- Closes the middle of a server tray's front and lets cooling air in.
- Datum: tray floor's top z 0, tray's front y 0, centre x 0.
- Above it the front panel begins at z 88.6, in the same plane.
- At each side an upright flange stands behind it, front face y 1.2, inner edge x ±85.5. The grille must lap over both.
- The floor offers fixings for 3.2 mm rivets at x 0 and ±70, y 13.
- At least 40% of the perforated field open; no hole over 5 mm across, to keep out fingers and loose screws.
- Room air at 35 °C; now and then a push from a hand.
- One per server, 1,000 a year.

Air matters most here, so I perforate nearly the whole face with hexagons, which leave even webs. They measure 2.65 across flats at 3.9 pitch. The webs are 1.25 mm, about the thickness of the sheet, which a cluster punch can still cut cleanly.

There are 50 columns of 20, so 1,000 holes of 6.08 mm² give 6,080 mm². That is 45% of the 170 × 79.5 mm field.

The sheet is 1.21 mm galvanised steel, 177 wide, and laps 3 mm over each side flange. Its top edge stops 0.2 mm under the front panel.

One flange folds back 20 mm along the floor and takes three rivets. The sides need no fixing, as a push from the front is borne by the flanges behind.

CAD program (CadQuery, mm):

```python
"""Grille. The tray floor's top lies at z 2.62 here, not at z 0; x and y are the brief's."""

import math
import cadquery as cq

T = 1.21
SHELF_Z = 94
VENT, VENT_PITCH = 2.65, 3.9  # webs of one thickness
TRAY_Z = T + 0.2
TRAY_TOP = SHELF_Z - T - 0.4
TRAY_FLOOR = TRAY_Z + T
GRILLE_X = 88.5


def pm(half, centre=0):
    return centre - half, centre + half


def honeycomb(u, v, pitch=VENT_PITCH):
    """Centres of staggered columns of holes, in the middle of a field."""
    step = pitch * math.sqrt(3) / 2
    columns, rows = int((u[1] - u[0]) / step), int((v[1] - v[0]) / pitch - 0.2)
    return [(sum(u) / 2 + (i - (columns - 1) / 2) * step, sum(v) / 2 + (j - (rows - 1) / 2 + i % 2 / 2 - 0.25) * pitch) for i in range(columns) for j in range(rows)]


GRILLE_RIVETS = [(x, 13) for x in (-70, 0, 70)]

# Sheet bent to an inside radius of one thickness
part = (
    cq.Workplane("YZ", origin=(-GRILLE_X, 0, 0))
    .moveTo(0, TRAY_TOP - T - 0.2)
    .lineTo(0, TRAY_FLOOR + 2 * T)
    .tangentArcPoint((2 * T, TRAY_FLOOR), relative=False)
    .lineTo(20, TRAY_FLOOR)
    .lineTo(20, TRAY_FLOOR + T)
    .lineTo(2 * T, TRAY_FLOOR + T)
    .tangentArcPoint((T, TRAY_FLOOR + 2 * T), relative=False)
    .lineTo(T, TRAY_TOP - T - 0.2)
    .close()
    .extrude(2 * GRILLE_X)
)

rivets = (
    cq.Workplane("XY", origin=(0, 0, TRAY_Z))
    .pushPoints(GRILLE_RIVETS)
    .circle(3.3 / 2)
    .extrude(2 * T)
)

# Hexagonal vents through the upright wall
vents = (
    cq.Workplane("XZ", origin=(0, -T, 0))
    .pushPoints(honeycomb(pm(85), (9.5, 89)))
    .polygon(6, 2 * VENT / math.sqrt(3))
    .extrude(-3 * T)
)

result = part.cut(rivets).cut(vents)
```
